The operating panel on top of a robot mower: 30,000 a year, in sun and rain. Datum: height dial's axis and chassis top; x aft, z up.

- Chassis bosses: (-44, ±43) and (147, ±55), z 4. 3 mm foam on the chassis top seals the display's space.
- Dial: 86 mm across, from z 15.3, on a 22 mm shaft.
- Display board: 88 x 87, centred at x 129, top at z 23.5, holes at ±39. 16 keys of 8.4 mm; LCD 35 x 59 with a 30 x 54 view, at x 121. A film glued over the key panel seals keys and window.
- STOP lever: 3 mm pins at x 161, z 34.5, arms outside y ±52.4, swing 7°. Two 9 mm springs under it at (207, ±26); its sensor board screws on from below at (207, ±15), z 6.5.
- Rain sensor: 3 mm electrodes at (101, -93) and (113, -93), z 9.5. Their leads enter the display's space through a 4 mm notch in its wall at x 107, closed with sealant.
- Lid: x -81 to 238, 182 wide; 3 mm pin at x -85.5, z 7.5. Its knuckles fill |y| 0 to 19 and 35 to 48. Open upright, its heels bear 8 to 10.5 below the pin against 20 N at 0.32 m.
- The mower's body floats 8 mm around.

Sun and rain point to ASA, which keeps its colour and toughness. So many seats, lugs and holes at different heights want one moulding, with walls of about 2.5 mm.

Rain may enter under the lid, so I don't try to seal the whole panel. The dial and STOP bar stand on pedestals above a well with four 4 mm drain holes. Only the display's space is closed: its wall ends 2 mm above the chassis and squeezes the 3 mm foam by a third. The key panel is the top of that box, with a recess for a window over the LCD.

The open lid is the worst load. Pushed with 20 N at 0.32 m, it bears on its stops with 6400 / 9.25 = 690 N. Eight ribs share this, 86 N each on about 7 mm², or 12 MPa. Two lugs between the lid's knuckles hold the pin in 2.95 mm holes.

A ledge runs out under the floating body, and small buffers on the wall limit its stroke.

CAD program (build123d, mm):

```python
"""Console, in the mower's coordinates: the dial's axis lies at x = -169, the chassis top at z = 211.5."""

from functools import cache
from math import radians, tan
from build123d import *

WALL = 2.5
COVER_TOP = 211.5
SMALL_PILOT = 2.3
SMALL_BOSS = 6
HALL_SCREW = 15
CUT_X = -169
CUT_RANGE = (20, 60)
THREAD_LEAD = 45
DRUM_HUB_D = 22
DIAL_SWING = 360 * (CUT_RANGE[1] - CUT_RANGE[0]) / THREAD_LEAD
LID_PLAN, LID_CORNER = [(-250, 0), (-240, 86), (-110, 91), (60, 80), (69, 0)], 24
SEAT, LEDGE = [(-250, 218), (-90, 237.5), (69, 242.5)], [(-268, 190), (-90, 217.5), (86, 221)]
HINGE_AT = (-254.5, 219)
HINGE_Y = (19, 35, 48)
WELL_Z, PEDESTAL_Z, PANEL_Z, PANEL_X, PANEL_HALF, PEDESTAL_END = 218, 226, 243, (-88, 8), 47.5, 54
CONSOLE_SCREWS, DRAINS, NOTCH_X = [(-213, 43), (-22, 55)], [(-110, 72), (30, 64)], -62
DIAL_R = 43
TICKS = 9
LCD_X = -48
LCD_SIZE = (30, 54)
KEY_D = 8.4
PANE_T = 1
PANE_LAP = 3
KEY_SEAT = (11, 0.8)
KEYS = [(x, y) for x in (-21, -9) for y in range(-30, 31, 15)] + [(x, y) for x in (-60, -47, -34) for y in (-38, 38)]
STOP_X = (20, 48)
STOP_Z = (244.5, 262.5)
STOP_PIVOT = (-8, 246)
STOP_SWING = 7
STOP_SPRING_AT = (38, 26)
ARM_Y = (52.4, 55.4)
HOOK_X = (-11.4, -5)
HOOK_Z = (224.5, 228.5)
RAIN_AT, RAIN_Z = [(-68, -93), (-56, -93)], 221
BOARD_T = 1.6
DISPLAY_AT = (-40, 0, 233.4)
DISPLAY_HOLES = [(x, y) for x in (-39, 39) for y in (-39, 39)]


def both(places):
    """Each place and its twin on the other side of the mower."""
    return [(x, s * y, *rest) for x, y, *rest in places for s in ((-1, 1) if y else (1,))]


def polygon(points, r=0):
    face = Face(Wire.make_polygon([(*p, 0) for p in points]))
    face = face if face.normal_at().Z > 0 else Face(Wire.make_polygon([(*p, 0) for p in points[::-1]]))
    return face.fillet_2d(r, face.vertices()) if r else face


def oblong(x0, x1, y0, y1, r=0):
    return polygon([(x0, y0), (x1, y0), (x1, y1), (x0, y1)], r)


def grown(face, by):
    face = Face(face.outer_wire().offset_2d(by)) if by else face
    return face if face.normal_at().Z > 0 else -face


def drafted(face, z0, z1, draft=1):
    """A prism that has this outline at z0 and narrows toward z1."""
    height = abs(z1 - z0)
    solid = Solid.extrude_taper(face, (0, 0, height), draft) if draft else Solid.extrude(face, (0, 0, height))
    return Pos(0, 0, z0) * (solid if z1 > z0 else solid.mirror(Plane.XY))


def slab(x0, x1, y0, y1, z0, z1):
    return Pos(min(x0, x1), min(y0, y1), min(z0, z1)) * Solid.make_box(abs(x1 - x0), abs(y1 - y0), abs(z1 - z0))


def peg(x, y, z0, z1, d, draft=0.6):
    """A round boss or hole that has the diameter d at z0 and narrows toward z1."""
    height, base = abs(z1 - z0), Plane((x, y, z0), x_dir=(1, 0, 0), z_dir=(0, 0, z1 - z0))
    return Solid.make_cone(d / 2, d / 2 - height * tan(radians(draft)), height, base) if draft else Solid.make_cylinder(d / 2, height, base)


def rod(a, b, d):
    way = Vector(b) - Vector(a)
    return Solid.make_cylinder(d / 2, way.length, Plane(a, z_dir=way))


def under_arc(points, drop=0, reach=400):
    """All that lies under the arc through three (x, z) points."""
    arc = Edge.make_three_point_arc(*((x, -reach, z - drop) for x, z in points))
    circle = Edge.make_circle(arc.radius, Plane(arc.arc_center, x_dir=(0, 0, -1), z_dir=(0, 1, 0)))
    return Solid.extrude(Face(Wire([circle])), (0, 2 * reach, 0))


CUT = Mode.SUBTRACT


def flipped(p):
    return Vector(p.X, -p.Y, p.Z)


@cache
def lid_plan():
    nose, front, waist, back, tail = (Vector(*p) for p in LID_PLAN)
    arcs = [(flipped(front), nose, front), (front, waist, back), (back, tail, flipped(back)), (flipped(back), flipped(waist), flipped(front))]
    face = Face(Wire([Edge.make_three_point_arc(*arc[::-1]) for arc in arcs[::-1]]))
    return face.fillet_2d(LID_CORNER, face.vertices())


HEEL = (8, 10.5)  # where the lid's heel bears, from the hinge
HEEL_STOPS = [s * y for s in (-1, 1) for y in (5, HINGE_Y[0] - 5, HINGE_Y[1] + 3.6, HINGE_Y[2] - 2)]


def hinge_holes(d):
    x, z = HINGE_AT
    return [rod((x, 0, z), (x, s * 160, z), d) for s in (-1, 1)]


def compartment(by=0):
    return grown(oblong(PANEL_X[0], PEDESTAL_END, -PANEL_HALF, PANEL_HALF, 6), by)


def stop_hall_screws():
    return [(STOP_SPRING_AT[0], s * HALL_SCREW) for s in (-1, 1)]


def display_screws():
    return [(DISPLAY_AT[0] + x, y) for x, y in DISPLAY_HOLES]


def console_parting():
    return under_arc(LEDGE, WALL)


def stop_holes(d):
    x, z = STOP_PIVOT
    return [rod((x, s * (PANEL_HALF - 1), z), (x, s * 160, z), d) for s in (-1, 1)]


def pane_outline(by=0):
    w, h = (side / 2 + PANE_LAP + by for side in LCD_SIZE)
    return oblong(LCD_X - w, LCD_X + w, -h, h, 2)


plan, (hx, hz), (px, pz), floor = lid_plan(), HINGE_AT, STOP_PIVOT, WELL_Z - WALL
pressed = Location((px, 0, pz), (0, STOP_SWING, 0)) * slab(0, 80, -60, 60, STOP_Z[0] - WALL - pz, 20)
panel = oblong(*PANEL_X, -PANEL_HALF, PANEL_HALF, 6)
with BuildPart() as console:
    # wall with the lid's seat, and the ledge that runs under the shell
    add(drafted(grown(plan, -0.4), 188, 250) & under_arc(SEAT))
    add(drafted(grown(plan, 17), 185, 240, 0) & under_arc(LEDGE))
    add([drafted(oblong(hx - 0.21, hx + 9.5, y - 1.6, y + 1.6), 190, hz - HEEL[0], 0.6) for y in HEEL_STOPS])
    for s in (-1, 1):  # hinge lugs, and buffers for the shell
        a, b = sorted((s * HINGE_Y[0], s * HINGE_Y[1]))
        add([drafted(oblong(hx - 3.9, hx + 7.5, a + 0.1, b - 0.1), 190, hz - 1.5, 0.6), slab(hx - 3.6, hx + 3.6, a + 0.4, b - 0.4, hz - 1.5, hz), rod((hx, a + 0.4, hz), (hx, b - 0.4, hz), 7.2)])
        add(drafted(oblong(-142, -138.5, s * 91.3 - 4, s * 91.3 + 4), 205, 228, 0.6))
    add(drafted(oblong(66, 74.3, -1.75, 1.75), 216, 238, 0.6))
    add([peg(x, y, RAIN_Z - 8, RAIN_Z, 6.6, 0) for x, y in RAIN_AT])
    add(console_parting(), mode=CUT)
    add(drafted(grown(plan, -10.6), 250, WELL_Z), mode=CUT)
    # floor of the well, and the hollow under the seat
    add(drafted(grown(plan, -8.6), WELL_Z + 26, floor) & under_arc(SEAT, 1) - drafted(grown(plan, -10.6), 250, WELL_Z))
    add(drafted(grown(plan, -0.4 - WALL), 188, 250) & under_arc(SEAT, WALL) - drafted(grown(plan, -8.1), 250, floor), mode=CUT)
    # pedestals of dial and STOP bar, keypad panel, and the wall that seals the display
    add([peg(CUT_X, 0, WELL_Z, PEDESTAL_Z, 108, 8), drafted(compartment(), WELL_Z - 1, PEDESTAL_Z), drafted(panel, WELL_Z - 1, PANEL_Z), drafted(compartment(), WELL_Z - 1, COVER_TOP + 2)])
    add([peg(CUT_X, 0, floor, PEDESTAL_Z - WALL, 103.6, 8), drafted(compartment(-2.2), COVER_TOP, PEDESTAL_Z - WALL), drafted(grown(panel, -2.2), COVER_TOP, PANEL_Z - WALL)], mode=CUT)
    add([peg(x, y, PANEL_Z - 1, DISPLAY_AT[2] + BOARD_T, SMALL_BOSS) for x, y in display_screws()])
    add([peg(x, y, PEDESTAL_Z - 1, PEDESTAL_Z - 8, SMALL_BOSS) for x, y in stop_hall_screws()])
    for s in (-1, 1):  # the STOP lever's lugs, its rest and end stops, and the springs' spigots
        a, b = s * (PANEL_HALF - 0.6), s * (ARM_Y[0] - 0.3)
        add([drafted(oblong(px - 3.6, px + 3.6, s * (PANEL_HALF - 1), s * ARM_Y[0]), WELL_Z - 1, PANEL_Z, 0.6), slab(px - 3.3, px + 3.3, a, b, PANEL_Z, pz), rod((px, a, pz), (px, b, pz), 6.6)])
        add(drafted(oblong(HOOK_X[1] - 0.24, HOOK_X[1] + 2.6, a, s * (ARM_Y[1] + 0.6)), WELL_Z - 1, HOOK_Z[0] - 0.5, 0.55))
        add(drafted(oblong(STOP_X[1] - 9, STOP_X[1] - 2, s * (PANEL_HALF - 4.5), s * (PANEL_HALF - 1.5)), PEDESTAL_Z - 1, STOP_Z[0], 0.6) - pressed)
        add(peg(STOP_SPRING_AT[0], s * STOP_SPRING_AT[1], PEDESTAL_Z, PEDESTAL_Z + 4, 7, 3))
    # openings, and the ticks of the height scale
    w, h = LCD_SIZE
    holes = [peg(CUT_X, 0, floor, 240, DRUM_HUB_D + 1, 0), *hinge_holes(2.95), *stop_holes(2.95), *(peg(x, y, PANEL_Z - 3, PANEL_Z, KEY_D + 0.6, 0) for x, y in KEYS)]
    holes += [drafted(oblong(px - 1.8, px + 1.8, s * PANEL_HALF, s * (ARM_Y[0] - 1.8)), floor, PANEL_Z - WALL, 0.55) for s in (-1, 1)]
    holes += [peg(x, y, PANEL_Z, PANEL_Z - KEY_SEAT[1], KEY_SEAT[0], 10) for x, y in KEYS]
    holes += [drafted(oblong(hx - 1.4, hx + 4.6, s * (HINGE_Y[0] + 2.6), s * (HINGE_Y[1] - 2.6)), 185, hz - 5.5, 0.6) for s in (-1, 1)]
    holes += [drafted(oblong(LCD_X - w / 2, LCD_X + w / 2, -h / 2, h / 2, 1), PANEL_Z, PANEL_Z - 3, 0), drafted(pane_outline(0.2), PANEL_Z, PANEL_Z - PANE_T, 0), *(peg(x, y, floor, WELL_Z, 4, 0) for x, y in both(DRAINS))]
    holes += [peg(x, y, floor, WELL_Z, 4.5, 0) for x, y in both(CONSOLE_SCREWS)] + [peg(x, y, PEDESTAL_Z - 3, PEDESTAL_Z + 2, 3.2, 2) for x, y in both([STOP_SPRING_AT])]
    holes += [peg(x, y, DISPLAY_AT[2], PANEL_Z - 1, SMALL_PILOT, 0) for x, y in display_screws()] + [peg(x, y, PEDESTAL_Z - 8, PEDESTAL_Z - 1, SMALL_PILOT, 0) for x, y in stop_hall_screws()]
    holes += [peg(x, y, RAIN_Z - 9, RAIN_Z, 2.95, 0) for x, y in RAIN_AT] + [slab(NOTCH_X - 2, NOTCH_X + 2, -PANEL_HALF - 1, 4 - PANEL_HALF, COVER_TOP, floor)]
    holes += [Location((CUT_X, 0, 0), (0, 0, 90 + DIAL_SWING * (k / (TICKS - 1) - 0.5))) * slab(DIAL_R + 2, DIAL_R + 8 - 2 * (k % 2), -0.6, 0.6, PEDESTAL_Z - 0.4, PEDESTAL_Z) for k in range(TICKS)]
    add(holes, mode=CUT)

result = console.part
```
